A quadcopter's battery, 78 x 38 mm and 250 g, is strapped onto a smooth carbon plate and must not slide or chafe there. In hard flying it presses with 20 N. Design what goes between them.

Measured from the frame's centre, y towards the tail, the plate's edges run at x = ±13.5, swell to ±14.2 between y = -3.5 and 3.5, widen to ±17 at y = 32 and ±17.5 at y = 39, draw in to ±13.5 at y = 44, then taper to ±11 at y = 69. Triangular openings between x = ±1.5 and ±9.5, from y = -36 to 36, are to stay open, as is a long one within x = ±6 from y = 39 to 66. Four flush screws at (±10, ±35.5), in recesses 6.4 mm across, must stay reachable with a key. Keep between y = -38 and y = 68, where other equipment begins. The four propellers, 127 mm across, turn about (±86, ±72.5). It lives outdoors and gets wet. We need 5,000 a year, and fitting should take seconds.

Silicone grips the battery's wrap under the strap's pull, and it stands water and sun. I use 1.5 mm sheet with an adhesive back: peel, place, press.

The pad runs from y = -28 to 60. A battery centred on the frame overhangs its front end by 11 mm and reaches y = -39, 1 mm into the room of the equipment ahead, so strap it at least 1 mm further back. It can be moved back 3 mm in all for balance before it comes within 10 mm of the propellers. The pad's sides stay roughly 0.5 to 1.2 mm inside the plate's, where a strap is less likely to peel it up. It widens with the plate near y = 35.

The windows and the notches at both ends follow the plate's openings, which leaves a net of ribs to grip with and saves weight. The pad stops short of the front screws and has two 6.5 mm holes over the rear ones, so the key reaches all four without lifting it.

Everything is a flat outline with square edges, so one steel-rule die cuts the lot in a single stroke.

The model, in CadQuery:

```python
"""Battery pad."""

import math
import cadquery as cq

PAD_T = 1.5
CORNER_R = 0.9  # corner radius of the windows
INNER_SCREW = (10, 35.5)
LATTICE_END = [(1.5, 19, CORNER_R), (9.5, 28.5, CORNER_R), (1.5, 36, CORNER_R)]
LATTICE_SIDE = [(9.5, 6, CORNER_R), (9.5, 24, CORNER_R), (2.5, 15.5, CORNER_R)]
LATTICE_MIDDLE = [(1.5, 1.5, CORNER_R), (9.5, 1.5, CORNER_R), (1.5, 12, CORNER_R)]
PAD_OUTLINE = [(0, -17.5, 1.5), (9, -28, 1), (13, -28, 1), (13, 29, 2), (16.5, 32.5, 2), (16.5, 38.5, 2), (13, 44, 3),
               (11, 60, 1), (5, 60, 1), (6.5, 41.5, 1.5), (0, 38.5, 3)]
PAD_HOLE_D = 6.5


def flip(corners, x=-1, y=1):
    """The corners mirrored across the frame (x) or along it (y), in reverse order."""
    return [(x * u, y * v, r) for u, v, r in reversed(corners)]


def whole(half):
    """A half outline closed with its mirror image across the frame."""
    return half + flip([corner for corner in half if corner[0]])


def both_sides(*places):
    return [(side * x, y) for x, y in places for side in (1, -1)]


def profile(corners):
    """The closed outline through the corners, each rounded with its radius."""
    points = [cq.Vector(x, y) for x, y, _ in corners]
    outline = cq.Workplane("XY")
    for k, (point, (_, _, radius)) in enumerate(zip(points, corners)):
        back, on = ((points[(k + step) % len(points)] - point).normalized() for step in (-1, 1))
        half = back.getAngle(on) / 2
        reach = radius / math.tan(half)
        start = point + back * reach
        crown = point + (back + on).normalized() * (radius / math.sin(half) - radius)
        end = point + on * reach
        outline = outline.lineTo(start.x, start.y) if k else outline.moveTo(start.x, start.y)
        outline = outline.threePointArc((crown.x, crown.y), (end.x, end.y))
    return outline.close()


def pair(corners):
    """A window and its twin on the other side."""
    return [corners, flip(corners)]


def quartet(corners):
    return pair(corners) + pair(flip(corners, 1, -1))


PAD_WINDOWS = pair(LATTICE_END) + quartet(LATTICE_SIDE) + quartet(LATTICE_MIDDLE)


pad = profile(whole(PAD_OUTLINE)).extrude(PAD_T)
for window in PAD_WINDOWS:
    pad = pad.cut(profile(window).extrude(PAD_T))

screw_holes = cq.Workplane("XY").pushPoints(both_sides(INNER_SCREW)).circle(PAD_HOLE_D / 2).extrude(PAD_T)

result = pad.cut(screw_holes)
```
